A sprinter's shoe pushes against this plate through a 10 mm rubber pad. The plate tilts about a hinge at its toe.

- Toe: welded to a 12 mm hinge barrel, 118 mm long. The face starts as a tangent to the barrel.
- Back: two carrier webs, 106 mm over their outsides, are welded on from 46 to 131 mm up the back.
- Sides: the cheeks beside it are 119 mm apart.
- Face: at least 100 mm wide and 140 mm long, hollow at the ball of the foot. At the lowest setting its ends lie on a line about 47° from the track.
- Pad: five M5 x 12 screws, with 4 mm reaching into the plate. Along the face from the tangent point, and across it: (48, ±37.5), (74, 0), (132, ±37.5).
- Load: 2.5 kN square to the middle of the face; the hinge takes 1.9 kN of the reaction.
- Outdoors; 4,000 a year.

Between the barrel and the webs the plate stands alone, and this sets its thickness. The hinge's reaction bends it there with about 46 N·m. With two screw holes taken off its 114 mm width, 5 mm of thickness gives a section modulus of 433 mm³ and a stress of about 106 MPa. S355 leaves a good margin, and 5 mm also takes the pad screws' threads.

The width leaves 4 mm outside each web for the weld, and 2.5 mm to each cheek.

The face leaves the barrel at 30°, turns through a hollow of 100 mm radius to 58°, runs straight for 36 mm, and eases over a crown of the same radius to 45° at the top. Such large radii can be rolled from a laser-cut blank without a die. The plate is tapped before welding and chromed after it.

CAD program (OpenSCAD, mm):

```openscad
/* Footplate at its lowest setting. The origin is the middle of the hinge's axis,
   not the tangent point, and z points straight up from the track. */

$fn = 96;
eps = 0.01;

BARREL_D = 12;
FOOT_W = 114;
FOOT_T = 5;
FOOT_CORNER = 2;
TOE_ANGLE = 30;
TOE_L = 16;
HOLLOW_R = 100;
HOLLOW_A = 28;
MIDDLE_L = 36;
CROWN_R = 100;
CROWN_A = 13;
TOP_L = 42;
FOOT_START = sqrt(pow(BARREL_D / 2, 2) - pow(BARREL_D / 2 - FOOT_T, 2)); // where its edge meets the barrel
PAD_SCREWS = [[48, -37.5], [48, 37.5], [74, 0], [132, -37.5], [132, 37.5]]; // up the face, across it
PAD_SCREW_D = 5;
ARC_STEPS = 32; // facets along each bend

HOLLOW_L = HOLLOW_R * HOLLOW_A * PI / 180;
CROWN_L = CROWN_R * CROWN_A * PI / 180;
// length and turn of each stretch of the face, from the toe up
STRETCHES = [[TOE_L, 0], [HOLLOW_L, HOLLOW_A], [MIDDLE_L, 0], [CROWN_L, -CROWN_A], [TOP_L, 0]];
FOOT_L = TOE_L + HOLLOW_L + MIDDLE_L + CROWN_L + TOP_L;

// A place on the footplate's face, side view: [x, z, slope].
function on_sole(along, i = 0,
                 x = -BARREL_D / 2 * sin(TOE_ANGLE),
                 z = BARREL_D / 2 * cos(TOE_ANGLE),
                 angle = TOE_ANGLE) =
    i == len(STRETCHES) ? [x, z, angle] :
    let (
        length = STRETCHES[i][0],
        turn = STRETCHES[i][1],
        step = min(along, length),
        half = turn * step / length / 2,
        chord = half == 0 ? step : step * sin(half) / (half * PI / 180)
    )
    on_sole(along - step, i + 1,
            x + chord * cos(angle + half),
            z + chord * sin(angle + half),
            angle + 2 * half);

// Side view of the footplate's face, or of the line `lift` in front of it, as points.
function sole(lift) =
    let (
        hollow = TOE_L,
        crown = hollow + HOLLOW_L + MIDDLE_L,
        stations = concat(
            [FOOT_START],
            [for (i = [0:ARC_STEPS]) hollow + HOLLOW_L * i / ARC_STEPS],
            [for (i = [0:ARC_STEPS]) crown + CROWN_L * i / ARC_STEPS],
            [FOOT_L]
        )
    )
    [for (along = stations)
        let (p = on_sole(along))
        [p[0] - lift * sin(p[2]), p[1] + lift * cos(p[2])]];

// Puts children on the footplate's face, with z pointing out of it.
module place_on_sole(along, across = 0) {
    p = on_sole(along);
    translate([p[0], across, p[1]])
        rotate([0, -p[2], 0])
            children();
}

module plate() {
    face = sole(0);
    back = sole(-FOOT_T);
    rotate([90, 0, 0])
        linear_extrude(height = FOOT_W, center = true)
            polygon(concat(face, [for (i = [len(back) - 1:-1:0]) back[i]]));
}

// What rounding takes off a corner at the origin, below the face.
module corner_cutter() {
    translate([0, 0, -FOOT_T - eps])
        linear_extrude(height = FOOT_T + 2 * eps)
            difference() {
                translate([-FOOT_CORNER, -FOOT_CORNER])
                    square(FOOT_CORNER + eps);
                translate([-FOOT_CORNER, -FOOT_CORNER])
                    circle(r = FOOT_CORNER);
            }
}

difference() {
    plate();

    for (side = [0, 1])
        mirror([0, side, 0])
            place_on_sole(FOOT_L, FOOT_W / 2)
                corner_cutter();

    for (at = PAD_SCREWS)
        place_on_sole(at[0], at[1])
            cylinder(h = 4 * FOOT_T, d = PAD_SCREW_D, center = true); // M5
}
```
